- Side frame of an open wire feeder that stands on a welding cart. The welder reaches through it to thread wire.
- Datum: x from the feeder's front, z from the surface it stands on.
- A 1.52 mm edge strip wraps the frame. Outside, it runs up the front at x 0 to z 197, climbs rearward at 24° and comes down at x 205 to z 38. Its inside bend radii are 28 mm in front and 16 mm behind.
- The floor plate's top is at z 38, and it reaches back to x 400. Nothing of the frame goes below z 12.
- Behind x 205 a 300 mm spool swings above the floor.
- A 25 mm carrying tube ends against the frame at x 184, z 260.
- Lifting load: 275 N per side, jerk included.
- 600 a year, one pattern for both sides.

Cut as one flat frame from 1.9 mm DC01, the part needs no bending, and the same blank serves left and right. The strip round its edge will supply the stiffness across the sheet.

The outline sits 1.52 mm inside the strip's outer line and repeats its radii of 28 and 16 mm, so the strip closes on it without gaps for welding. Below, a sill 26 mm high runs back to x 400 along the floor plate's edge and leaves the spool's space free.

A large window gives access to the wire drive. It leaves 18.5 mm of metal in front, 22.5 mm along the slope and 30.5 mm behind. The rear post is the widest because the carrying tube pulls there: 275 N on 58 mm² is about 5 MPa, before bending that the strip shares. The window's upper rear corner is kept clear of the tube, whose whole end lands on metal. Frame and strip are powder coated together.

The model, in FreeCAD:

```python
"""Feeder side, drawn flat: y is the height that the brief calls z, and the sheet's thickness runs along z."""

import FreeCAD as App
import Part
from FreeCAD import Vector
from math import cos, radians, sin, tan

SHEET_T = 1.9
THIN_T = 1.52
FEEDER_L = 400
FEEDER_LOW = 12
FEEDER_FLOOR = 38
HOOP_L, HOOP_KNEE, HOOP_SLOPE, HOOP_W, HOOP_RADII = 205, 197, 24, 20, (28, 16)


def rounded(points):
    """A polygon of (x, y) corners, or (x, y, radius) where they are round."""
    places = [Vector(p[0], p[1], 0) for p in points]
    corners = []
    for i, p in enumerate(points):
        corner = places[i]
        if len(p) == 2:
            corners.append([corner])
            continue
        radius = p[2]
        before = (places[i - 1] - corner).normalize()
        after = (places[(i + 1) % len(places)] - corner).normalize()
        half = before.getAngle(after) / 2
        inward = (before + after).normalize()
        reach = radius / tan(half)
        corners.append([corner + before * reach,
                        corner + inward * (radius / sin(half) - radius),
                        corner + after * reach])

    edges = []
    for i, corner in enumerate(corners):
        edges.append(Part.LineSegment(corners[i - 1][-1], corner[0]).toShape())
        if len(corner) == 3:
            edges.append(Part.Arc(*corner).toShape())
    return Part.Face(Part.Wire(edges))


def under_hoop(x, depth):
    """The point at x that lies so deep, square to the slope, under the edge strip's outer line."""
    return x, HOOP_KNEE + x * tan(radians(HOOP_SLOPE)) - depth / cos(radians(HOOP_SLOPE))


back = HOOP_L - THIN_T
outline = rounded([(THIN_T, FEEDER_LOW), (FEEDER_L, FEEDER_LOW, 4), (FEEDER_L, FEEDER_FLOOR, 4), (back, FEEDER_FLOOR),
                   (*under_hoop(back, THIN_T), HOOP_RADII[1]), (*under_hoop(THIN_T, THIN_T), HOOP_RADII[0])])
window = rounded([(HOOP_W, FEEDER_FLOOR, 2), (HOOP_L - 32, FEEDER_FLOOR, 2),
                  (*under_hoop(HOOP_L - 32, 24), 16), (*under_hoop(HOOP_W, 24), 18)])
thickness = Vector(0, 0, SHEET_T)
side = outline.extrude(thickness).cut(window.extrude(thickness))

result = side
Part.show(result)
```
